- Clamps a vacuum manifold to a chamber lid and carries the air through it. One version must fit lids 10 to 20 mm thick with a plain 13 mm hole.
- Datum: the manifold's lower end face, 15.6 mm across, with an Rp1/4 port. 7 mm of taper thread engages. A 12 x 2 mm O-ring round the stem is squeezed 20% against this face.
- Below it, in order: a silicone gasket (20 x 3 mm, 11.5 mm bore), the lid, a second such gasket, a 1.5 mm washer with a 12.6 mm bore, and a nut.
- The nut is M12 x 1 and 9 mm high. One end has a recess, 13.2 mm wide and 4.8 mm deep; the nut can be fitted either way round. It squeezes each gasket by 0.6 mm.
- Flow is 150 l/min, at little loss.
- A 100 N push on a valve handle, 102.5 mm from the axis, tilts the stem.
- 20 mbar absolute, -20 to +60 °C, resin vapour. 20,000 a year.

Lids that differ by 10 mm would normally need a long thread. Here a plain 12.5 mm shank fills the hole and the thread takes only the last 9 mm, because the nut's recess can pass over the shank.

With a 10 mm lid the stack is 2.4 + 10 + 2.4 + 1.5 = 16.3 mm. The shank is 20.9 mm long, so 4.6 mm enters the 4.8 mm recess. With a 20 mm lid the stack is 26.3 mm, and 3.6 mm of stem remains for the nut, turned round. That is about two full threads.

The 24 mm flange is in one piece with the stem, so no air can leak between them. It stands 1.6 mm from the manifold, which sets the O-ring's squeeze.

The 8.5 mm bore keeps air at 0.0025 ÷ 56.7 mm² = 44 m/s. At the thread relief the wall is only 1.1 mm. If the whole tilt reached it: 10,250 N mm ÷ 72 mm³ = 142 MPa, which 303 stainless bears. It is turned from bar and passivated.

The model, in CadQuery:

```python
"""Lid stem. Z = 0 is the manifold's centre, 21.5 mm above its lower end face; +Z points down, toward the nut."""

import cadquery as cq

PIPE_D = 13.16
PIPE_TAPER = 1 / 16
PIPE_GAUGE, PIPE_IN = 5, 7  # gauge length and engagement: a turn and a half past hand-tight
RELIEF_W = 1  # floor of the relief that the M12 thread runs out into
CROSS_REACH = 21.5
RELIEF_D = 11.2
SHANK_D, SHANK_END, LID_BORE = 12.5, 45.5, 8.5
LID_THREAD = 12
LID_NUT_H = 9
RED_RING = (12, 2)
RED_RING_GAP = 1.6
WASHER_D = 24
WASHER_T = 1.5
LID_FLANGE = CROSS_REACH + RED_RING_GAP  # the upper disc is in one piece with the stem


def pipe_stud(tip, taper=PIPE_TAPER):
    """Outline of a male R1/4 end (G1/4 without taper), from its tip to its thread relief."""
    flank = [(PIPE_D + (at - PIPE_GAUGE) * taper, tip + at) for at in (1, PIPE_IN)]
    return [(flank[0][0] - 2, tip), *flank, (RELIEF_D, tip + PIPE_IN + 1.1)]


LID_HEAD = [*pipe_stud(CROSS_REACH - PIPE_IN)[:3], (RED_RING[0], CROSS_REACH + 0.6), (RED_RING[0], LID_FLANGE),
            (WASHER_D - 0.4, LID_FLANGE), (WASHER_D, LID_FLANGE + 0.2)]
LID_SHANK = [(WASHER_D, LID_FLANGE + WASHER_T - 0.2), (WASHER_D - 0.4, LID_FLANGE + WASHER_T), (SHANK_D, LID_FLANGE + WASHER_T),
             (SHANK_D, SHANK_END - 0.5), (SHANK_D - 0.4, SHANK_END)]
LID_STUD = [(LID_THREAD - 1.3, SHANK_END), (LID_THREAD - 1.3, SHANK_END + RELIEF_W), (LID_THREAD, SHANK_END + 1.8),
            (LID_THREAD, SHANK_END + LID_NUT_H - 0.7), (LID_THREAD - 1.4, SHANK_END + LID_NUT_H)]


def turned(outline):
    """Revolves an outline, closed to its axis, about Z."""
    ends = [(0, outline[-1][1]), (0, outline[0][1])]
    return (
        cq.Workplane("XZ")
        .polyline([(d / 2, at) for d, at in outline] + ends)
        .close()
        .revolve(360, (0, 0, 0), (0, 1, 0))
    )


stem = turned(LID_HEAD + LID_SHANK + LID_STUD).faces(">Z").workplane().hole(LID_BORE)

result = stem
```
